Clamps the filling nozzle onto a stuffer's outlet, by hand, with greasy fingers. 3,000 a year.

Datum is the outlet's end face, on its axis, forward positive. The outlet has an M56 x 2 male thread from 0 back to -14 mm and a 45 mm bore. The nozzle's flange is 53.5 mm across and 1 mm thick and lies on the end face, metal to metal. In front of the flange, past a 1 mm radius at its root, the nozzle is 47 mm in diameter and tapers down from there. Nothing else centres the nozzle, so the nut has to, within about 0.2 mm.

With the nozzle blocked there is 4 bar inside, which pushes the nozzle off with about 640 N.

Room: the cylinder's wall stands 16 mm behind the end face, from 38 mm above the axis upward. The base deck is 66 mm below the axis, and fingers need to get past it. It is washed daily and touches food.

Grip without a tool needs lobes, and a lobed shape is wasteful to cut from bar. It is investment-cast in 304, then bored and threaded from the back and polished.

Three lobes reach 49 mm from the axis, which leaves about 17 mm over the deck for fingers. They must turn in front of the cylinder's wall, so they occupy only the front 12 mm of the nut's 20 mm and end over 8 mm ahead of it. Behind them the body is a plain 65 mm round, which stays below the cylinder.

A 3.5 mm lip at the front presses on the flange. Its 47.4 mm bore fits round the 47 mm nozzle and centres it within 0.2 mm. Both edges of that bore are chamfered by 1 mm.

Behind the lip a 4 mm relief lets the threading tool run out, followed by 12.5 mm of M56 x 2. About 11 mm of that engages the outlet, ample for 640 N. The wall over the relief is 4.3 mm.

CAD program (FreeCAD, mm):

```python
"""Nozzle nut. z = 0 is its front face, 4.5 mm in front of the outlet's end face, and z runs backward."""

from math import hypot
import FreeCAD as App
import Part
from FreeCAD import Vector

THREAD_D = 56
NUT_D, NUT_L, NUT_LIP, NUT_BORE, NUT_CHAMFER, NUT_RELIEF = 65, 20, 3.5, 47.4, 1, 4  # the bore centres the nozzle within 0.2
LOBE_R = 49
LOBE_TIP = 14
LOBE_ROOT = 40
LOBE_BACK = 12
LOBE_T = 4.5


def turned(corners):
    """A body of revolution about Z, from corners (r, z)."""
    points = [Vector(x, 0, z) for x, z in corners]
    profile = Part.Face(Part.makePolygon(points + points[:1]))
    return profile.revolve(Vector(0, 0, 0), Vector(0, 0, 1), 360)


def upright_edges(shape):
    """The edges parallel to Z, each with its distance from the axis."""
    return [
        (e, hypot(e.CenterOfMass.x, e.CenterOfMass.y))
        for e in shape.Edges
        if abs(e.tangentAt(e.FirstParameter).z) > 0.999
    ]


def nut_casting():
    """The nut before boring: its front face is z = 0, and three lobes slope back from it."""
    r = NUT_D / 2
    corners = [
        Vector(r - 8, -LOBE_ROOT / 2, 0),
        Vector(LOBE_R, -LOBE_TIP / 2, 0),
        Vector(LOBE_R, LOBE_TIP / 2, 0),
        Vector(r - 8, LOBE_ROOT / 2, 0),
    ]
    lobe = Part.Face(Part.makePolygon(corners + corners[:1])).extrude(Vector(0, 0, LOBE_BACK))
    lobes = [lobe.rotated(Vector(0, 0, 0), Vector(0, 0, 1), angle) for angle in (0, 120, 240)]
    star = Part.makeCylinder(r, LOBE_BACK).multiFuse(lobes).removeSplitter()
    star = star.makeFillet(20, [e for e, d in upright_edges(star) if abs(d - r) < 0.01])
    star = star.makeFillet(3, [e for e, d in upright_edges(star) if d > LOBE_R])

    front = turned([(0, 0), (r - 1, 0), (LOBE_R + 1, LOBE_BACK - LOBE_T), (LOBE_R + 1, LOBE_BACK), (0, LOBE_BACK)])
    front = front.makeFillet(3, [e for e in front.Edges if e.CenterOfMass.z < 0.01])
    barrel = Part.makeCylinder(r, NUT_L - LOBE_BACK, Vector(0, 0, LOBE_BACK))
    barrel = barrel.makeFillet(1, [e for e in barrel.Edges if e.CenterOfMass.z > NUT_L - 0.01])
    return star.common(front).fuse(barrel)


r, lip, c = THREAD_D / 2, NUT_BORE / 2, NUT_CHAMFER
bore = turned([(0, 0), (lip + c, 0), (lip, c), (lip, NUT_LIP - c), (lip + c, NUT_LIP), (r + 0.2, NUT_LIP), (r + 0.2, NUT_LIP + NUT_RELIEF), (r, NUT_LIP + NUT_RELIEF),
               (r, NUT_L), (0, NUT_L)])

result = nut_casting().cut(bore).removeSplitter()
Part.show(result)
```
